Below the deck of a robot's rack pod, this part closes the sides and bottom and carries the power switch. Sizes are in mm from the column's axis at bench level, x along the pod.
- The deck's rim is at 141. Its outline has radius 447 to ±45°, 523 to ±14°, and 153 inside; stay within it.
- Three legs end at 36. Each has an M8 foot with a 13 mm nut, at radius 465 (0°) and 392 (±37°), and an M5 thread 20 nearer the column.
- The base's tongue enters from the column: 130 wide, to x = 232, 36 to 48 high.
- At the nose, about 94 up, sits a snap-in switch: hole 22.2 x 19.4, bezel 26 x 23, pressed with about 5 N. A lamp, hole 6.2, sits 17.5 above. Both need a flat face.
- Wiped with 70% ethanol.
- 150 a year; no tool may cost over 8,000 euros.

At 2 x 447 x sin 45° = 632 mm across the deck above it, this tray is too large for an injection mould within the tool limit. It is thermoformed from 6 mm ABS V0 sheet, and the openings are cut afterwards. The tray's surface is about 1.9 times its plan, so the draw leaves 6 / 1.9 = 3.2 mm on average, close to the 3 mm nominal wall.

The floor lies against the three leg ends and is screwed there. Holes of 20 mm let the foot nuts bear on the legs instead of on plastic. The walls lean out 14 mm over 91 mm, about 9°, which frees them from the mould. Near the top they flare to within 1 mm of the deck's outline and end 1.5 mm below its rim. The flare has an 8 mm drain hole at the nose. It takes only what runs over it, as the flare slopes down inward; the rest runs to the floor and out at the notch for the tongue.

A leaning, curved wall is no seat for a snap-in switch, so the nose has a recess with a flat face of about 34 x 42 mm, which runs out into the wall at its lower end. That face keeps 2° of lean, in the direction that frees it from the mould. The notch for the tongue is 138 mm wide, 4 mm free a side.

CAD program (CadQuery, mm):

```python
"""Main skirt."""

from math import asin, cos, degrees, radians, sin
import cadquery as cq


def polar(r, angle):
    return r * cos(radians(angle)), r * sin(radians(angle))


SKIN = 3
CLEAR = {2: 2.4, 2.5: 2.9, 3: 3.4, 4: 4.5, 5: 5.5, 6: 6.6, 8: 9}
POD_R, WING_R, NOSE_R, POD_CORNER, WING_ANGLE, NOSE_ANGLE = 153, 447, 523, 7.5, 45, 14
RIM_Z = 141
SKIRT_ROWS = [(33, 28), (124, 14), (135, 1.5), (139.5, 1)]  # height, inset from the deck's rim
SKIRT_WALLS = [(2.65, 0), (3.1, 0.8), (3.25, 0.3), (1.9, 2.8)]  # how much further in the inside is set at each row, and the change of radius that thins its corners
FRAME_Z = SKIRT_ROWS[0][0] + SKIN
LEG_PITCH = 20
FEET = [(392, -37), (465, 0), (392, 37)]  # radius, angle
RECESS_LEAN = 2
RECESS = cq.Plane(
    origin=(502, 0, 94),
    xDir=(0, 1, 0),
    normal=(cos(radians(RECESS_LEAN)), 0, -sin(radians(RECESS_LEAN))),
)
SWITCH_HOLE, LAMP, LAMP_D = (22.2, 19.4), (0, 17.5), 6.2
DRAIN, DRAIN_D, FOOT_HOLE = (NOSE_R - 9.5, 0, RIM_Z), 8, 20
BASE_Z = FRAME_Z + 12
TONGUE_L = 232
TONGUE_W = 130
TONGUE_NOTCH = (TONGUE_L + 4, TONGUE_W + 8, 8)


def pod_plan(inset, corner=POD_CORNER, nook=POD_CORNER):
    """The pod's outline, set in all round."""
    inner, wing, nose = POD_R + inset, WING_R - inset, NOSE_R - inset

    def ends(r, angle):
        """Where a sector's two set-in sides meet an arc."""
        x, y = polar(r, angle - degrees(asin(inset / r)))
        return (x, -y), (x, y)

    roots, tips = ends(inner, WING_ANGLE), ends(wing, WING_ANGLE)
    nooks, nose_tips = ends(wing, NOSE_ANGLE), ends(nose, NOSE_ANGLE)
    outline = (
        cq.Workplane("XY")
        .moveTo(*roots[0])
        .lineTo(*tips[0])
        .threePointArc(polar(wing, -25), nooks[0])
        .lineTo(*nose_tips[0])
        .threePointArc((nose, 0), nose_tips[1])
        .lineTo(*nooks[1])
        .threePointArc(polar(wing, 25), tips[1])
        .lineTo(*roots[1])
        .threePointArc((inner, 0), roots[0])
        .close()
    )
    plan = cq.Face.makeFromWires(outline.val())
    for radius, points in ((nook, nooks), (corner, roots + tips + nose_tips)):
        vertices = [
            min(plan.Vertices(), key=lambda v: (v.Center() - cq.Vector(*p)).Length)
            for p in points
        ]
        plan = plan.fillet2D(radius, vertices)
    return plan.outerWire()


def skirt_body(wall=0):
    """The skirt as a solid, or the room inside it, running on past the rim; it has a recess for the switch."""
    rows = zip(SKIRT_ROWS, SKIRT_WALLS if wall else [(0, 0)] * 4, (wall, wall / 2, wall / 2, 2 * wall))
    sections = [
        pod_plan(inset + t, POD_CORNER - t - thin, POD_CORNER + t + thin).moved(cq.Location((0, 0, z + rise)))
        for (z, inset), (t, thin), rise in rows
    ]
    body = (
        cq.Workplane(obj=cq.Solid.makeLoft(sections, True))
        .faces("<Z")
        .edges()
        .fillet(5 - 0.9 * wall)
    )
    outline = (
        cq.Sketch()
        .rect(34 + 1.25 * wall, 52 + 1.25 * wall)
        .vertices()
        .fillet(4 + wall / 2)
        .reset()
    )
    recess = (
        cq.Workplane(RECESS)
        .workplane(offset=-wall)
        .center(0, -2)
        .placeSketch(outline)
        .extrude(12, taper=-30)
    )
    return body.cut(recess)


skirt = skirt_body().cut(skirt_body(SKIN))

# the base's tongue comes in here
tongue = (
    cq.Workplane("XY")
    .box(2 * TONGUE_NOTCH[0], TONGUE_NOTCH[1], BASE_Z + 2, centered=(True, True, False))
    .edges("|Z")
    .fillet(TONGUE_NOTCH[2])
)
skirt = skirt.cut(tongue)

# feet, and the screws beside them
floor = cq.Workplane("XY", origin=(0, 0, FRAME_Z))
skirt = skirt.cut(
    floor.pushPoints([polar(r, a) for r, a in FEET])
    .circle(FOOT_HOLE / 2)
    .extrude(2 * SKIN, both=True)
)
skirt = skirt.cut(
    floor.pushPoints([polar(r - LEG_PITCH, a) for r, a in FEET])
    .circle(CLEAR[5] / 2)
    .extrude(2 * SKIN, both=True)
)

# drain
skirt = skirt.cut(cq.Workplane("XY", origin=DRAIN).circle(DRAIN_D / 2).extrude(-20))

# switch, the reliefs in the corners of its hole, and the lamp
skirt = skirt.cut(cq.Workplane(RECESS).rect(*SWITCH_HOLE).extrude(2 * SKIN, both=True))
skirt = skirt.cut(
    cq.Workplane(RECESS)
    .rect(*SWITCH_HOLE, forConstruction=True)
    .vertices()
    .circle(2.5 / 2)
    .extrude(2 * SKIN, both=True)
)
skirt = skirt.cut(
    cq.Workplane(RECESS)
    .pushPoints([LAMP])
    .circle(LAMP_D / 2)
    .extrude(2 * SKIN, both=True)
)

result = skirt
```
